Fitters will use this to take up the play in a tripod's braces, two per stand, 6,000 a year.

Measure from its middle. An M10 rod enters from each end: right-hand thread from the left, left-hand thread from the right, both with 1.5 mm pitch. In normal use the rod ends stand 20 mm either side of the middle, and they must be able to run in until they meet. Each rod has 130 mm of thread. A lock nut, 16 mm across flats, tightens against the left end.

The fitter turns it by hand, perhaps with a bar when it is stiff, and wants to see how far the rods are in. The brace pulls with about 260 N and pushes with about 60 N. It will be muddy, wet and dropped. Nothing else stands close to it.

An open frame shows both rod ends and gives the hand something to turn. In ductile iron it is sand cast flat in one piece, then faced, drilled and tapped at each end, and painted. Opposite threads make each turn worth two pitches, 3 mm.

The body is 186 mm long with a window of 138 × 21 mm. In normal use about 40 mm stays free between the rods, enough to put a bar through. The window is drawn from both sides with 2.5° of draft.

That leaves 24 mm of thread at each end, in bosses 20 mm across, twice the thread. The lock nut seats on the faced boss.

The two side bars are 9 mm wide and 11 mm thick. At 260 N they carry under 2 MPa, so casting and handling set their size.

CAD program (FreeCAD, mm):

```python
"""Turnbuckle. M10 right-hand at -x, left-hand at +x."""

import math

import FreeCAD as App
import Part
from FreeCAD import Vector

DRAFT = 1.5
EDGE = 3
ROD = 10
BUCKLE_LENGTH, BUCKLE_WIDTH, BUCKLE_THICK, BUCKLE_WINDOW = 186, 39, 11, (138, 21)
BUCKLE_BOSS, BUCKLE_NECK = 20, (83, 8)

ORIGIN, X, Z = Vector(0, 0, 0), Vector(1, 0, 0), Vector(0, 0, 1)


def section(points, radius, inset, z):
    """Convex counterclockwise outline with round corners, moved inwards by inset."""
    corners = [Vector(x, y, z) for x, y in points]
    arcs = []
    for i, corner in enumerate(corners):
        before = (corner - corners[i - 1]).normalize()
        after = (corners(i + 1) if callable(corners) else corners[(i + 1) % len(corners)]) - corner
        after.normalize()
        n1 = Vector(before.y, -before.x, 0)
        n2 = Vector(after.y, -after.x, 0)
        middle = (n1 + n2).normalize()
        centre = corner - middle * (radius / middle.dot(n1))
        arcs.append([centre + n * (radius - inset) for n in (n1, middle, n2)])

    edges = []
    for arc, following in zip(arcs, arcs[1:] + arcs[:1]):
        edges.append(Part.Arc(*arc).toShape())
        edges.append(Part.LineSegment(arc[2], following[0]).toShape())
    return Part.Wire(edges)


def drafted(points, radius, z, height, draft):
    """Solid that rises from z and narrows by the draft angle."""
    inset = height * math.tan(math.radians(draft))
    bottom = section(points, radius, 0, z)
    top = section(points, radius, inset, z + height)
    return Part.makeLoft([bottom, top], True, True)


(length, width), (end, neck) = BUCKLE_WINDOW, BUCKLE_NECK
shoulder = length / 2 + EDGE

right = [(shoulder, -BUCKLE_WIDTH / 2), (end, -neck), (end, neck), (shoulder, BUCKLE_WIDTH / 2)]
left = [(-x, y) for x, y in reversed(right)]

# Each half rises from the parting plane with draft, and ends in a round edge.
half = drafted([*right, *left], 8, 0, BUCKLE_THICK / 2, DRAFT)
top_face = max(half.Faces, key=lambda face: face.CenterOfMass.z)
half = half.makeFillet(EDGE, top_face.Edges)
plate = half.fuse(half.mirror(ORIGIN, Z))

boss = Part.makeCylinder(BUCKLE_BOSS / 2, BUCKLE_LENGTH, Vector(-BUCKLE_LENGTH / 2, 0, 0), X)

# The window is narrowest at the parting plane.
wx, wy = (length + 1) / 2, (width + 1) / 2
half_window = drafted([(wx, -wy), (wx, wy), (-wx, wy), (-wx, -wy)], 4, -12, 12, 2.5)
window = half_window.fuse(half_window.mirror(ORIGIN, Z))

bore = Part.makeCylinder(ROD / 2, 2 * BUCKLE_LENGTH, Vector(-BUCKLE_LENGTH, 0, 0), X)

result = plate.fuse(boss).cut(window).cut(bore).removeSplitter()
Part.show(result)
```
